- Takes a hose through a wall, in a machine that moves buffer, distilled water, 70% ethanol and air.
- Hoses on both sides: silicone, 4 mm bore, 6 mm outside, pushed on by hand.
- Walls: 8.2 mm hole; 1.2, 2.5 or 3 mm thick, some of the 2.5 mm ones with a gasket squeezed to 0.8 mm.
- Behind the wall: an M8 x 1 nut, 8 mm high, turned with a 13 mm spanner.
- Some carry a silicone colour ring on the outer side: 7.5 mm bore, 10.5 mm outside, 2.5 mm high.
- Neighbouring holes are at least 20 mm apart.
- Pressure from 0.35 bar below air to 1 bar above. Those on bottles may be autoclaved.
- 13,000 a year.

Polypropylene stands the liquids and the autoclave, and at 13,000 a year a mould with a threaded parting is worthwhile.

The thickest stack is 2.5 mm of wall, 0.8 mm of gasket and 8 mm of nut, 11.3 mm in all. The M8 shank is 12 mm long, so the nut always gets its full thread. A hexagon 13 mm across flats and 3 mm thick bears on the wall and takes the same spanner as the nut.

Outside it, a plain 8 mm collar, 5.5 mm long, stretches the colour ring by 0.5 mm so that it stays on.

Each end is a barb 8 mm long. Its tip is 4 mm, to start the hose, and its crest 4.8 mm, which stretches the hose by a fifth.

The tool parts along the axis. Two tapered pins meet in the bore, which narrows from 2.5 mm at the tips to 2.1 mm where they touch.

The part in OpenSCAD (millimetres):

```openscad
// Fitting. Bulkhead barb with an M8 x 1 shank.

$fn = 96;

FLANGE_H = 3;
COLLAR_H = 5.5;
SHANK_L = 12;
BARB_L = 8;
BARB_BORE = 2.5;
HEX = 13;
eps = 0.01;

collar = FLANGE_H + COLLAR_H;

// Outside of a barb for hose of 4 mm bore, from its root to its tip.
function barb(z, way = 1) = [
    [2.5, z],
    [2.05, z + way * 3.3],
    [2.4, z + way * 3.7],
    [2, z + way * BARB_L]
];

function reversed(points) = [for (i = [len(points) - 1 : -1 : 0]) points[i]];

module hexagon(flats, z, height) {
    translate([0, 0, z])
        cylinder(r = flats / 2 / cos(30), h = height, $fn = 6);
}

// Hexagonal flange with cropped corners and faces that fall away from the middle.
module flange() {
    difference() {
        intersection() {
            hexagon(HEX, -eps, FLANGE_H + 2 * eps);
            translate([-HEX / 2 - 0.5, 0, 0])
                rotate([90, 0, 90])
                    linear_extrude(height = HEX + 1)
                        polygon([
                            [-HEX, 0.15],
                            [0, 0],
                            [HEX, 0.15],
                            [HEX, FLANGE_H - 0.15],
                            [0, FLANGE_H],
                            [-HEX, FLANGE_H - 0.15]
                        ]);
        }
        translate([0, 0, -1])
            cylinder(d = 6, h = FLANGE_H + 2);
    }
}

// Shank, collar and both barbs around a bore that narrows to its waist.
module body() {
    rotate_extrude()
        polygon(concat(
            [[4, 0.5 - SHANK_L], [4, collar - 0.5]],
            barb(collar),
            [
                [BARB_BORE / 2, collar + BARB_L],
                [1.05, 0],
                [BARB_BORE / 2, -SHANK_L - BARB_L]
            ],
            reversed(barb(-SHANK_L, -1))
        ));
}

union() {
    flange();
    body();
}
```
